Behind two 1.2 mm chassis tabs (x −28 to 33.5), the mouth of a 130 × 440 mm battery case needs a frame. From the mouth's centre, x to the floor, y back, z up, bays 98 mm high start at z −206.7, −107.2, 9.2 and 108.7; the 96 mm wide cartridges have flat undersides and lids at x −57, stepped to −52 beyond 41 mm from their middle, must not enter turned over, and pull 200 N on a catch reaching x −60.2. It meets cover screws M4 at y 9.5, z −187/−16/172; plate screws M4 at x −16/21.5, z ±212.3, 2,100 N together; rivets at x 0, z ±212.3, and in the floor at y 10, z 0; shelf pegs 10 × 1.5 mm at x ±46, z ±8.45; and a plastic front's hooks, 3.2 × 6.6 mm, tapered to 2.5 × 5.9 mm at the frame, at x ±51.6, z ±212.4, notched there from outside to x ±51.6 so that they snap behind it, and pegs, 9.6 mm wide at the frame, at x −39, z ±209.4. Indoors; 4,000 yearly.

I make one punched and braked piece of 1.2 mm DC01, powder coated: a rail along the cover, a post at each end and one in the middle.

The rail's edge is at x −58.5, which clears the lids by 1.5 mm and overlaps the catch by 1.7 mm. A 14.8 mm flange stiffens it and takes the cover's screws. In the corners of each bay, teeth reach down to x −53.5. They clear the stepped lid, but a cartridge turned over has its flat underside at x −57 and meets them by 3.5 mm.

The middle post ends in a flange riveted to the floor, and its notches hold the shelves' pegs. Seven rivet bushes give M4 threads in thin sheet. Those for the plate sit behind the frame, so the load pulls them against it.

The lower hook slots fit closely and carry the plastic front. The upper ones are 1.5 mm longer, to allow for its shrinkage.

The part in FreeCAD (millimetres):

```python
"""Front frame. Rail along the cover with key teeth, a post at each end that takes the plastic front (bezel), and a middle post that holds the shelves' pegs."""

import math

import FreeCAD as App
import Part
from FreeCAD import Vector

WIDTH, HEIGHT = 130, 440
T, BEND_R = 1.2, 1.2  # the case's sheet
BEND = T + BEND_R
OUT_X, OUT_Z = WIDTH / 2, HEIGHT / 2
IN_X, IN_Z = OUT_X - T, OUT_Z - T
RELIEF = 1.6
TAB_X = (-28, 33.5)  # the chassis' front tabs
RIVET_HOLE = 3.4
BUSH_SINK = (7.6, 6.7, 90)
DIVIDER_T = 1.5
DUCT, BAY = 9.2, 98
SHELF = DUCT + BAY + DIVIDER_T
BAY_END = SHELF + BAY
BAY_FLOORS = (SHELF, DUCT, -DUCT - BAY, -BAY_END)
RAIL_X, POST_Z, MOUTH_PLAY, FRAME_FLANGE = -58.5, 212.3, 0.3, 16
KEY_X, KEY_Z = -53.5, 43  # teeth in the corners of each mouth pass the lid's shoulders, but not a tray that is turned over
PEG_X = 46
PEG_W = 10
POCKET_Z = 210.5
HOOK = (3.2, 6.6)
NOTCH_X = 51.6
HOOK_Z = 212.4
GUIDE_X = -39
GUIDE_W = 10
SIDES = (1, -1)

FRONT_SCREWS = [(z, 9.5) for z in (172, -16, -187)]
POST_RIVETS = [(10, 0)]
TAB_RIVETS = [(0, s * POST_Z) for s in SIDES]
PLATE_SCREWS = [(x, s * POST_Z) for s in SIDES for x in (TAB_X[0] + 12, TAB_X[1] - 12)]


def strip(side, edge, end):
    """Sheet along the front from x = edge, bent back into a flange on one side, from -end to end in z."""

    def point(x, y):
        return Vector(x, y, -end)

    x, y = side * (IN_X - BEND), T + BEND  # the bend's centre
    diagonal = math.sqrt(0.5)
    outer = [point(x + side * BEND * diagonal, y - BEND * diagonal), point(side * IN_X, y)]
    inner = [point(x + side * BEND_R * diagonal, y - BEND_R * diagonal), point(x, 2 * T)]
    a, b = point(edge, T), point(x, T)
    c, d = point(side * IN_X, FRAME_FLANGE), point(side * (IN_X - T), FRAME_FLANGE)
    e, f = point(side * (IN_X - T), y), point(edge, 2 * T)
    curves = [
        Part.LineSegment(a, b),
        Part.Arc(b, *outer),
        Part.LineSegment(outer[1], c),
        Part.LineSegment(c, d),
        Part.LineSegment(d, e),
        Part.Arc(e, *inner),
        Part.LineSegment(inner[1], f),
        Part.LineSegment(f, a),
    ]
    profile = Part.Wire([curve.toShape() for curve in curves])
    return Part.Face(profile).extrude(Vector(0, 0, 2 * end))


def slab(xs, ys, zs):
    size = [max(v) - min(v) for v in (xs, ys, zs)]
    return Part.makeBox(*size, Vector(min(xs), min(ys), min(zs)))


def slot(x, z, width, length):
    return slab((x - width / 2, x + width / 2), through, (z - length / 2, z + length / 2))


def sunk_hole(position, direction):
    sink_r = BUSH_SINK[0] / 2
    depth = sink_r / math.tan(math.radians(BUSH_SINK[2] / 2))
    hole = Part.makeCylinder(BUSH_SINK[1] / 2, 2 * T, position, direction)
    return hole.fuse(Part.makeCone(sink_r, 0, depth, position, direction))


end, post, mouth = OUT_Z - BEND - 0.2, DUCT - MOUTH_PLAY, BAY_END + MOUTH_PLAY
through = (0, 3 * T)

frame = strip(-1, OUT_X - BEND - 0.2, end)
for s in SIDES:
    frame = frame.cut(slab((KEY_X, OUT_X), through, (s * post, s * mouth)))
    for xs in ((BEND + T - IN_X, TAB_X[0] - RELIEF), (TAB_X[1] + RELIEF, OUT_X - BEND - 0.2)):
        frame = frame.fuse(slab(xs, (T, 2 * T), (s * end, s * (IN_Z - 0.1))))
    frame = frame.cut(slab((GUIDE_X - GUIDE_W / 2, GUIDE_X + GUIDE_W / 2), through, (s * BAY_END, s * (POCKET_Z + 2.5))))
for floor in BAY_FLOORS:
    frame = frame.cut(slab((RAIL_X, KEY_X), through, (floor + BAY / 2 - KEY_Z, floor + BAY / 2 + KEY_Z)))
frame = frame.cut(slab((-RAIL_X, OUT_X), through, (-post, post)))
frame = frame.fuse(strip(1, -RAIL_X, post)).removeSplitter()

for z, y in FRONT_SCREWS:
    frame = frame.cut(sunk_hole(Vector(-IN_X, y, z), Vector(1, 0, 0)))
for x, z in PLATE_SCREWS:
    frame = frame.cut(sunk_hole(Vector(x, T, z), Vector(0, 1, 0)))
for x, z in TAB_RIVETS:
    frame = frame.cut(Part.makeCylinder(RIVET_HOLE / 2, 2 * T, Vector(x, T, z), Vector(0, 1, 0)))
for y, z in POST_RIVETS:
    frame = frame.cut(Part.makeCylinder(RIVET_HOLE / 2, 2 * T, Vector(IN_X, y, z), Vector(-1, 0, 0)))

for x in (-PEG_X, PEG_X):
    for z in (-DUCT, DUCT):
        frame = frame.cut(slot(x, z, PEG_W + 0.6, 2 * DIVIDER_T + 0.3))
# The lower hooks carry the bezel; the slots of the upper ones are long enough for its shrinkage
for z, length in ((-HOOK_Z, HOOK[1] - 0.1), (HOOK_Z, HOOK[1] + 1.4)):
    for s in SIDES:
        frame = frame.cut(slot(s * (NOTCH_X + 0.1 - HOOK[0] / 2), z, HOOK[0], length))

result = frame.removeSplitter()
Part.show(result)
```
